Two pivots in the arm of a model excavator need a bearing each: the boom's foot and the joint between its lower and upper links. At both, a 3 mm stainless pin is held in an outer fork, 15.6 mm between its cheeks, and swings through up to 97° in a printed plastic eye 15 mm wide. The smaller eye is 11 mm across. Either eye can be reamed to whatever you need, but keep at least 2.5 mm of plastic all round. The worst load is 200 N, at the joint, when two rams push together. Movement is slow, there is sand about, and oil comes at best once a season. One design for both places: 20 a year.

The pin would wear a printed hole oval, so the eye gets a bush of free-cutting brass, which runs well on stainless steel with little oil. Bore and outside are turned in one chucking and are therefore concentric.

It is 15 mm long, the eye's full width. The 200 N then press with 200 / (3 × 15) = 4.4 MPa, low for brass, and the long bore keeps the arm from wobbling sideways. The fork still has 0.3 mm play a side.

The bore is 3.03 mm, a close running fit. The outside is 5.05 mm for a 5 mm reamed hole, so it presses in; the wall is 1 mm. In the 11 mm eye 3 mm of plastic remain. Chamfers of 0.3 mm at both ends let it start from either side without shaving the plastic.

The part in OpenSCAD (millimetres):

```openscad
// Boom bush.

$fn = 96;

BUSH_D = 5;
BUSH_BORE = 3.03;
BUSH_PRESS = 0.05;
CLEVIS_W = 15;

module bush_profile(bore, outside, length) {
    r = (outside + BUSH_PRESS) / 2;
    polygon([
        [bore / 2, 0],
        [r - 0.3, 0],
        [r, 0.3],
        [r, length - 0.3],
        [r - 0.3, length],
        [bore / 2, length]
    ]);
}

rotate_extrude()
    bush_profile(BUSH_BORE, BUSH_D, CLEVIS_W);
```
